Side plate of a driven bogie, one at each side. All positions are from the axle's centre.
- Below: a block whose top is 44.5 mm down, with M6 screws from beneath at ±14 mm and a 5 mm dowel, pressed into the block, between them.
- Above: a bridge whose underside is 47.5 mm up, with M6 screws at ±38 mm.
- Both screw rows lie 8 mm outboard of the gearbox's face.
- Axle bearing 6004 (20 × 42 × 12 mm), fitted from outside, its outer side 16 mm from the gearbox's face.
- Gearbox: flat face with M5 threads at ±26 × ±26 mm. Its 27 mm output sleeve stands 3.9 mm proud. Only one side has the gearbox; both sides use the same part.
- Wheel hub turns 18 mm outboard of the gearbox's face.
- Loads: 690 N on the bearing when one wheel carries the axle in a bend; 14.4 N m of gearbox reaction.
- 400 a year.

Bearing seat, gearbox face and dowel hole must agree, so the cheek is milled from a block of 6061-T6.

It is 16 mm thick. The 12 mm bearing seat leaves a 4 mm lip for the outer ring, and the lip's 36 mm bore clears the turning sleeve. The seat is 41.98 mm, a light press.

The gearbox screws sit in counterbores 5.5 mm deep, so their heads stay inside the plate. About 10 mm of metal remains between them and the bearing seat. All four holes are in every cheek, which lets one part serve both sides.

The lower M6 threads are 16 mm deep and the upper ones 13 mm, all in the plate's mid-thickness. A width of 90 mm leaves 7 mm from the upper screws' centres to the edge.

The dowel hole is reamed to 5 E7 (5.020 to 5.032 mm), because the cheek has to slide on to a dowel that already sits tight in the block. That dowel is 5 m6 (5.004 to 5.012 mm), which leaves 0.008 to 0.028 mm of play. A press fit of 4.98 mm would be at least 0.024 mm too small, and even 5 F7, from 5.010 mm, could pinch the largest dowel.

The model, in FreeCAD:

```python
"""Drive cheek."""

import FreeCAD as App
import Part
from FreeCAD import Vector

Y, Z = Vector(0, 1, 0), Vector(0, 0, 1)
ORIGIN, SIDES = Vector(0, 0, 0), (1, -1)
LEAD_IN, PRESS = 0.5, 0.02  # a pressed seat is N7, this much under its bearing or pin
PITCH = {3: 0.5, 4: 0.7, 5: 0.8, 6: 1, 8: 1.25, 12: 1.75}
CLEAR = {3: 3.4, 4: 4.5, 5: 5.5, 6: 6.6, 8: 9, 12: 13.5}
SUNK = {3: 6.5, 4: 8, 5: 10, 6: 11}
BEARING_6004 = (20, 42, 12)
DOWEL_SLIDE = 5.026  # middle of 5 E7: slides on to the dowel pressed into the block
SEAT_6004 = BEARING_6004[1] - PRESS
TRACK_H = 915
LEDGE = 45
WHEEL_D = 125
AXLE_H = TRACK_H + LEDGE + WHEEL_D / 2
BLOCK = (148, 124, 33)
BLOCK_H = 945
BLOCK_TOP = BLOCK_H + BLOCK[2]
CHEEK_T = 16
CHEEK_W = 90
CHEEK_FEET = 14
CHEEK_HEADS = 38
REDUCER_SCREWS = 26
BRIDGE_H = 1070


def corners(a, b, z):
    return [Vector(i * a, j * b, z) for i in SIDES for j in SIDES]


def pad(corner, width, height, radius, depth):
    """A rounded rectangle, extruded from its low corner."""
    box = Part.makeBox(width, height, depth, corner)
    return box.makeFillet(radius, [e for e in box.Edges if e.BoundBox.ZLength > depth / 2])


def drill(shape, diameter, points, way, depth):
    for p in points:
        shape = shape.cut(Part.makeCylinder(diameter / 2, depth, p, way))
    return shape


def tap(shape, size, points, way, depth):
    """A blind thread, with its core hole three pitches deeper."""
    shape = drill(shape, size, points, way, depth)
    return drill(shape, size - PITCH[size], points, way, depth + 3 * PITCH[size])


def counterbore(shape, size, points, way, depth):
    shape = drill(shape, CLEAR[size], points, way, depth)
    return drill(shape, SUNK[size], points, way, size + 0.5)


def seat(shape, diameter, point, way, depth):
    """A fitted bore with its lead-in."""
    shape = drill(shape, diameter, [point], way, depth)
    return shape.cut(Part.makeCone(diameter / 2 + LEAD_IN, diameter / 2, LEAD_IN, point, way))


def bogie_cheek():
    """The plate between block and bridge: y is up, z outward, the origin on the axle."""
    low, high = BLOCK_TOP - AXLE_H, BRIDGE_H - AXLE_H
    plate = pad(Vector(-CHEEK_W / 2, low, 0), CHEEK_W, high - low, 2, CHEEK_T)
    plate = tap(plate, 6, [Vector(s * CHEEK_FEET, low, CHEEK_T / 2) for s in SIDES], Y, 16)
    plate = tap(plate, 6, [Vector(s * CHEEK_HEADS, high, CHEEK_T / 2) for s in SIDES], -Y, 13)
    return drill(plate, DOWEL_SLIDE, [Vector(0, low, CHEEK_T / 2)], Y, 9)


cheek = bogie_cheek()
cheek = drill(cheek, 36, [ORIGIN], Z, CHEEK_T)
cheek = seat(cheek, SEAT_6004, Vector(0, 0, CHEEK_T), -Z, BEARING_6004[2])
cheek = counterbore(cheek, 5, corners(REDUCER_SCREWS, REDUCER_SCREWS, CHEEK_T), -Z, CHEEK_T)

result = cheek.removeSplitter()
Part.show(result)
```
